A palletizing station stands on a welded T-shaped steel base. Behind each pallet a wing of the base reaches outward, and this wall closes the wing toward the pallet.

Datum: the floor, and the outer side face of the base's stem.
- The base's deck lies on top, its underside 120 mm above the floor.
- The stem's side wall, 10 mm thick, ends against the pallet side of this wall, which is to cover its end.
- The wing's end wall comes up behind it, with its outer face 255 mm from the datum.
- Two M12 × 1 sensors look through it at the pallet: 50 mm out and 30 up, and 215 out and 100 up. Each is clamped by a stop sleeve of 22 mm diameter in front and a nut behind.
- Pallets are pushed against the sleeves by truck.
- Left and right wings are mirror images. 600 walls a year.

The wall has to close a flat opening, hold two sensors and take knocks from pallets, so a plain plate does it. I cut it by laser from 10 mm S235, the same plate as the walls that it is welded to.

It is 120 mm high, to meet the deck, and 265 long: 255 from the stem's side face to the wing's end, and 10 more the other way, so that it covers the end of the stem's wall and gives the weld a corner to lie in.

The sensor holes are 12.5 mm, half a millimetre over the thread. The stop sleeves bear on the plate round them, so a pallet's push goes into the wall and not into the sensor.

There is no bend, countersink or thread. The same piece, turned over, therefore fits the other wing, and one cutting program serves both.

The model, in CadQuery:

```python
"""Wing wall, drawn lying flat: x runs outward from the stem's side face, y up from the floor, z through the plate."""

import cadquery as cq

BASE_TOP = 130
STEM_HALF, BAR_HALF = 360, 615
BASE_DECK, BASE_WALL = 10, 10
WALL_HIGH = BASE_TOP - BASE_DECK
PALLET_SENSORS = [(50, 30), (215, 100)]
SENSOR_HOLE = 12.5

wall = (
    cq.Workplane("XY")
    .box(BAR_HALF - STEM_HALF + BASE_WALL, WALL_HIGH, BASE_WALL, centered=False)
    .translate((-BASE_WALL, 0, 0))
)
wall = wall.cut(cq.Workplane("XY").pushPoints(PALLET_SENSORS).circle(SENSOR_HOLE / 2).extrude(BASE_WALL))

result = wall
```
